The drone's battery slides in from the tail and is changed in gloves, without tools. Design its case; a separate lid is bonded on top, taking 1.2 mm of the outside height and 2 mm inside.

Inside goes a pack of 1.23 kg, 206 long, 72.1 wide and 39.8 mm high, with its connector ahead of it. The connector needs a 26 × 12 mm opening in the front face, centred 19.5 mm above the case's underside.

The tail wall is 1.4 mm thick. Its opening is 76.2 × 44.6 mm, widened to 85 mm over a height of 15 mm, level with the connector. With the battery pushed home against foam buffers, the wall's inner face lies 213.6 mm behind the case's front. The buffers then press the battery back, and it must hold itself against that wall. Inside the wall the bay is 90.2 mm wide, as far as a bulkhead 44.2 mm ahead of it, whose opening is 76.2 × 44.6 mm without the widening. Up to 40 mm may stick out behind. 100 aircraft a year, one case each plus spares.

The case must be thin, because cells and opening leave little between them, and it needs springs that survive many changes. Powder-printed PA12 gives both in one piece. It is printed flat, so the catches bend along the layers and not across them.

With 1.2 mm walls the case is 75.6 mm wide and 220 mm long. With its lid it is 44 mm high, and the pack has about 1 mm of room in width and height.

A catch on each side reaches back through the widened part of the opening. Its barb locks behind the tail wall, with 0.6 mm of overtravel so that it snaps in before the buffers push back. The arm is 24 mm long and thins from 3.2 mm. Bending it by 1.1 mm strains it about 1%.

The tabs end 20 mm outside the tail, with 2.5 mm ridges for a gloved grip. Squeezing them frees the battery, and pulling them draws it out.

The model, in FreeCAD:

```python
"""Battery case, placed as in the aircraft: its front is at y = -44, its underside at z = 210.5, and the tail lies toward +y."""

import FreeCAD as App
import Part
from FreeCAD import Vector

HULL = [(-178, 27, 281, 36, 274, 38, 30), (-152, 34, 292, 57, 279, 63, 52), (-120, 40, 300, 69, 286, 80, 66), (-82, 44, 310, 68, 294, 78, 67),
        (-46, 48, 320, 66, 296, 72, 62), (44, 43, 326, 66, 296, 72, 62), (78, 43, 312, 67, 293, 77, 66), (112, 41, 299, 67, 287, 78, 67),
        (144, 38, 292, 59, 281, 68, 59), (172, 36, 287, 50, 277, 55, 50)]
WALL = 1.4
TAIL_Y = HULL[-1][0]
CASE_X = 37.8
CASE_Y = -44
CASE_Z = 210.5
CASE_H = 44
CASE_WALL = 1.2
CATCH_X, CATCH_T, CATCH_TIP_T, CATCH_H, CATCH_L, BARB, TAB_L, TAB_RIDGE = 42.4, 3.2, 2, 14, 26, 1.2, 20, 2.5
LATCH_PLAY = 0.6
CONNECTOR = (26, 12)
CONNECTOR_Z = 230


def block(w, h, z0, z1, point, r):
    """A pad or pocket from z0 to z1, with corners of radius r."""
    x, y = point
    box = Part.makeBox(w, h, z1 - z0, Vector(x - w / 2, y - h / 2, z0))
    return box.makeFillet(r, [e for e in box.Edges if e.BoundBox.ZLength > 1])


def prism(points, z0, z1):
    corners = [Vector(x, y, z0) for x, y in points]
    face = Part.Face(Part.makePolygon(corners + corners[:1]))
    return face.extrude(Vector(0, 0, z1 - z0))


length, middle = TAIL_Y + 4 - CASE_Y, (0, (TAIL_Y + 4 + CASE_Y) / 2)
catch_y = TAIL_Y - 1 - WALL - LATCH_PLAY

case = block(2 * CASE_X, length, CASE_Z, CASE_Z + CASE_H - CASE_WALL, middle, 2)
case = case.makeChamfer(0.6, [e for e in case.Edges if abs(e.CenterOfMass.z - CASE_Z) < 0.01])
case = case.cut(block(2 * (CASE_X - CASE_WALL), length - 2 * CASE_WALL, CASE_Z + CASE_WALL, CASE_Z + CASE_H, middle, 1))
w, h = CONNECTOR[0] + 0.2, CONNECTOR[1] + 0.2
case = case.cut(Part.makeBox(w, 3, h, Vector(-w / 2, CASE_Y, CONNECTOR_Z - h / 2)))

root, tip = catch_y - CATCH_L, TAIL_Y - 1 + TAB_L
catch = [(CASE_X - 0.5, root - 14), (CATCH_X, root - 4), (CATCH_X, catch_y - 5), (CATCH_X + BARB, catch_y - 1), (CATCH_X + BARB, catch_y), (CATCH_X, catch_y),
         (CATCH_X, tip - 4), (CATCH_X + TAB_RIDGE, tip - 2), (CATCH_X + TAB_RIDGE, tip), (CATCH_X - CATCH_TIP_T, tip), (CATCH_X - CATCH_TIP_T, catch_y + 6),
         (CATCH_X - CATCH_T, root + 2), (CASE_X - 0.5, root)]
for s in (-1, 1):
    case = case.fuse(prism([(s * x, y) for x, y in catch], CONNECTOR_Z - CATCH_H / 2, CONNECTOR_Z + CATCH_H / 2))

result = case.removeSplitter()
Part.show(result)
```
